Please design the carrier for the two linings of a holding brake, 5,000 a year.

The linings are rings of 90 x 70 mm, 1 mm thick, bonded one to each side. The carrier turns with a hub on the motor shaft and floats along it by 0.15 mm. The hub has 34 involute teeth of module 1.5 and 20 degrees, 54 mm over the tips, already thinned by 0.12 mm for backlash. No further play is wanted.

On assembly the carrier passes over a bearing of 47 mm outside diameter. Three fixed posts stand round it, with their inner sides at radius 45.5. The brake holds up to 14.4 N m. It grips at standstill and seldom stops a moving shaft; the disc adds to the rotor's inertia. Dry, inside a sealed housing.

Torque enters at the linings and leaves at the teeth, and a thin flat plate is enough between them. The carrier is blanked from 2 mm S355, and its internal spline is then broached, since punched teeth would add play.

The spline has 34 teeth at full thickness, so the hub's 0.12 mm is the only backlash. At the 25.5 mm pitch radius, 14.4 N m is 565 N. Tooth contact is 2.4 mm high and 2 mm wide, which gives 3.5 MPa if all teeth share, so a few can carry the load as well.

The tooth tips lie on 49.2 mm, and the disc passes the 47 mm bearing with 1.1 mm a side. Outside it ends flush with the linings at 90 mm, half a millimetre clear of the posts. A phosphate coat gives the lining adhesive its key.

CAD program (build123d, mm):

```python
"""Friction disc. The steel carrier; a lining is bonded to each side, and the two are ground parallel on it."""

import math
from build123d import *

DISC_D = 90
DISC_T = 2
MODULE = 1.5
SPLINES = 34
UP = (Align.CENTER, Align.CENTER, Align.MIN)


def polar(radius, angle):
    return radius * math.cos(math.radians(angle)), radius * math.sin(math.radians(angle))


def spline_outline(root, tip, thinner):
    """Involute teeth of 20 degrees, one of them on X."""
    pitch = MODULE * SPLINES / 2
    base = polar(pitch, 20)[0]
    involute = lambda r: math.sqrt(max(r * r / base**2 - 1, 0)) - math.acos(min(base / r, 1))
    half = lambda r: math.degrees((math.pi * MODULE / 2 - thinner) / 2 / pitch + involute(pitch) - involute(r))
    radii, step = (root, (root + tip) / 2, tip), 360 / SPLINES
    with BuildSketch() as outline:
        with BuildLine():
            for at in (k * step for k in range(SPLINES)):
                ThreePointArc(*(polar(r, at - half(r)) for r in radii))
                ThreePointArc(*(polar(tip, at + way * half(tip)) for way in (-1, 0, 1)))
                ThreePointArc(*(polar(r, at + half(r)) for r in radii[::-1]))
                ThreePointArc(polar(root, at + half(root)), polar(root, at + step / 2), polar(root, at + step - half(root)))
        make_face()
    return outline.sketch


HUB_D = MODULE * (SPLINES + 2)
DISC_BORE, DISC_ROOT = HUB_D - 3.2 * MODULE, HUB_D + 0.5 * MODULE

with BuildPart() as disc:
    Cylinder(DISC_D / 2, DISC_T, align=UP)
    extrude(spline_outline(DISC_BORE / 2, DISC_ROOT / 2, 0), amount=DISC_T, mode=Mode.SUBTRACT)

result = disc.part
```
